Under the front and rear edges of a cabinet's base, a member ties the two end frames of its stand together and stiffens the base.

The end frames' legs are 20 wide and 830 apart. At each end, a 4 mm steel plate tapped M6 will be welded on, to take the bolt through the leg. The base is bolted down onto the part with M6 x 40 bolts from below, in threaded inserts 320 left of the middle, at the middle, and 320 right; each bolt should fill its 10 mm insert. The inserts may be a little out of place.

The base's underside is 120 above the floor, and a mop needs 80 free. Allow for 150 N at the middle. The floor is mopped, so the part gets splashed. 20,000 a year.

A 40 mm bolt with 10 in the insert leaves 30 for the rail, so 30 high it is, and the mop still has 88 under the bolt heads. I take stock steel tube, 30 x 20 with a 1.5 wall, as wide as the legs. With a 4 mm plate at each end, the tube is 822 long.

The weakest section is the middle, where the load is greatest and a bolt hole cuts both flanges. There M = 150 × 822 / 4 = 31 N m, and about 750 mm³ of section modulus is left: 41 MPa, against a yield of 235. It sags about 0.5 mm.

The three holes go straight through and are 8 across for M6, which gives 1 mm all round to find the inserts. With plates closing the ends, they also vent the tube during welding and coating. Sawing, drilling in a jig and MIG welding suit this number, and powder coat keeps off the splashes.

CAD program (FreeCAD, mm):

```python
"""Long rail."""

import FreeCAD as App
import Part
from FreeCAD import Vector

FRAME_W = 870
TUBE = 20
TUBE_H = 30
TUBE_WALL = 1.5
TUBE_R = 2.5
BOLT_HOLE = 8
RAIL_BOLTS = (-320, 0, 320)
NUT_T = 4
RAIL_L = FRAME_W - 2 * (TUBE + NUT_T)

length = RAIL_L
height = TUBE_H
bolts = RAIL_BOLTS
hole = BOLT_HOLE


def rounded_bar(width, depth, radius):
    """Centred bar along X with its long edges rounded."""
    bar = Part.makeBox(length, width, depth, Vector(-length / 2, -width / 2, -depth / 2))
    long_edges = [e for e in bar.Edges if abs(e.tangentAt(e.FirstParameter).x) > 0.99]
    return bar.makeFillet(radius, long_edges)


bore = rounded_bar(TUBE - 2 * TUBE_WALL, height - 2 * TUBE_WALL, TUBE_R - TUBE_WALL)

holes = [Part.makeCylinder(hole / 2, 2 * height, Vector(x, 0, -height)) for x in bolts]

tube = rounded_bar(TUBE, height, TUBE_R).cut(bore).cut(holes)

result = tube
Part.show(result)
```
